On the rover's steered rear axle stands a short mast for a light bar, a camera and a radio antenna. Please design its tube. All heights are from the floor of the socket that it stands in.

- Socket: bore 35.1 mm, up to height 55, with an M6 cross bolt at 40, which runs from side to side of the rover.
- Light bar's clamp: for 35 mm tube, 43 mm high, middle at 150.
- Camera's ring: for 35 mm tube, 24 mm high, middle at 213.
- Antenna: on a plug 31.6 mm in diameter that goes 42 mm down into the top. An M5 screw through one wall, facing forward, holds it 33 mm below the tube's top.

When the axle steers, the antenna swings under the solar panel's edge, so the tube's top must stay below 350. Somebody may push on the top with 100 N. It is used outdoors; two a year.

Three holders ask for 35 mm outside. The antenna's plug asks for a little over 31.6 mm inside. Tube of 35 × 1.5 mm, with its 32 mm bore, fits them all and leaves 0.4 mm of play for the plug.

The length follows from the camera. Its ring ends at 225, and the head of the plug's screw must clear it. With the top at 265, the screw sits at 232 and its 8.5 mm head misses the ring by nearly 3 mm. That is also well below the panel's limit.

The push of 100 N, 210 mm above the socket's mouth, makes 21 N m, or 17 MPa in the tube.

So the piece is 265 mm of 6063-T6, sawn, drilled and anodised. It has a 6.6 mm hole through both walls at 40 for the cross bolt, and a 5.5 mm hole through the front wall only, since the screw's thread is in the plug.

CAD program (OpenSCAD, mm):

```openscad
// Rear mast.

$fn = 96;

eps = 0.1;
CLEAR_5 = 5.5;  // clearance holes
CLEAR_6 = 6.6;
SPINE_H = 60;
SPINE_Z = 285;
SPINE_TOP = SPINE_Z + SPINE_H / 2;
MAST_D = 35;
MAST_WALL = 1.5;
REAR_MAST_TOP = 600;
SOCKET_FLOOR = 20;
SOCKET_BOLT_Z = 60;
PLUG_SCREW_Z = 33;
REAR_MAST_LOW = SPINE_TOP + SOCKET_FLOOR;

module pipe_section(d, wall) {
    difference() {
        circle(d = d);
        circle(d = d - 2 * wall);
    }
}

module mast(length) {
    difference() {
        linear_extrude(length)
            pipe_section(MAST_D, MAST_WALL);

        // Socket bolt, through both walls
        translate([0, 0, SOCKET_BOLT_Z - SOCKET_FLOOR])
            rotate([0, 90, 0])
                cylinder(d = CLEAR_6, h = MAST_D + 2 * eps, center = true);

        // Plug screw, through the -y wall only
        translate([0, 0, length - PLUG_SCREW_Z])
            rotate([90, 0, 0])
                cylinder(d = CLEAR_5, h = MAST_D / 2 + eps);
    }
}

mast(REAR_MAST_TOP - REAR_MAST_LOW);
```
